A captive M3 thumb screw fastens a drive bay to its chassis. This part guides the screw and carries its clamp load to a sheet-metal tab. Distances are from the tab's inner face.

- Tab: 1 mm steel with a 5.7 mm hole, countersunk at 90° to 6.9 mm on the chassis side, where nothing may stand out.
- Screw: M3 thread, 2.68 mm shank, 7.6 mm head. The head must land 25.6 mm from the tab and can draw back 5 mm.
- Spring round the shank: 4.6 mm outside, 17 mm long with the screw back, 12 mm with it driven.
- Knob on the head: 9 mm bore, with an inner ring of 7.7 mm that must catch on this part when the screw is back. The ring starts 6 mm from the head's bearing face, and is rolled in from the knob's lip once the knob is over this part.
- Clamp load 500 N.
- 20,000 a year.

This is a long sleeve with steps inside and out, so it is turned from C10C bar in two chuckings and zinc plated. The steel is soft enough to flare.

The 7 mm barrel is 25.6 mm long, which puts its end where the head must land. A 5 mm bore, 12 mm deep, takes the whole spring when the screw is driven. Most of the rest is bored 3.3 mm to guide the M3 thread. Round the spring the section is 18.8 mm², so 500 N gives 27 MPa.

At the head end, a flange of 8.6 x 1 mm passes into the knob's 9 mm bore and overlaps its ring by 0.45 mm a side. At the other end, a 5.6 mm nose with a 0.6 mm wall is flared into the countersink and ends flush. The barrel's shoulder takes the clamp load, not the flare.

CAD program (FreeCAD, mm):

```python
"""Ferrule."""

import FreeCAD as App
import Part
from FreeCAD import Vector

T = 1
HOLE_PLAY = 0.1
BARREL_D, BARREL_L = 7, 25.6
NOSE_D, NOSE_BORE, NOSE_DEPTH, NOSE_FLARE = 5.6, 4.4, 2, 0.6  # flared flush into the tab's countersink
BARREL_BORE, SEAT_D, SEAT_DEPTH, FLANGE_D, FLANGE_H = 3.3, 5, 12, 8.6, 1


def turned(*profile):
    """Solid from its outline (radius, z) about z."""
    points = [Vector(r, 0, z) for r, z in profile]
    face = Part.Face(Part.makePolygon(points + points[:1]))
    return face.revolve(Vector(0, 0, 0), Vector(0, 0, 1), 360)


def flared_nose():
    """Outline of the ferrule's nose, flared flush in the tab."""
    r, bore, neck = NOSE_D / 2, NOSE_BORE / 2, T - NOSE_FLARE
    return [(r, 0), (r, neck - HOLE_PLAY / 2), (r + HOLE_PLAY / 2 + NOSE_FLARE, T), (bore + NOSE_FLARE, T), (bore, neck)]


seat, flange = SEAT_DEPTH - BARREL_L, FLANGE_H - BARREL_L

result = turned(
    (SEAT_D / 2, -BARREL_L), (FLANGE_D / 2, -BARREL_L), (FLANGE_D / 2, flange), (BARREL_D / 2, flange),
    (BARREL_D / 2, 0), *flared_nose(),
    (NOSE_BORE / 2, -NOSE_DEPTH), (BARREL_BORE / 2, -NOSE_DEPTH), (BARREL_BORE / 2, seat), (SEAT_D / 2, seat),
)
Part.show(result)
```
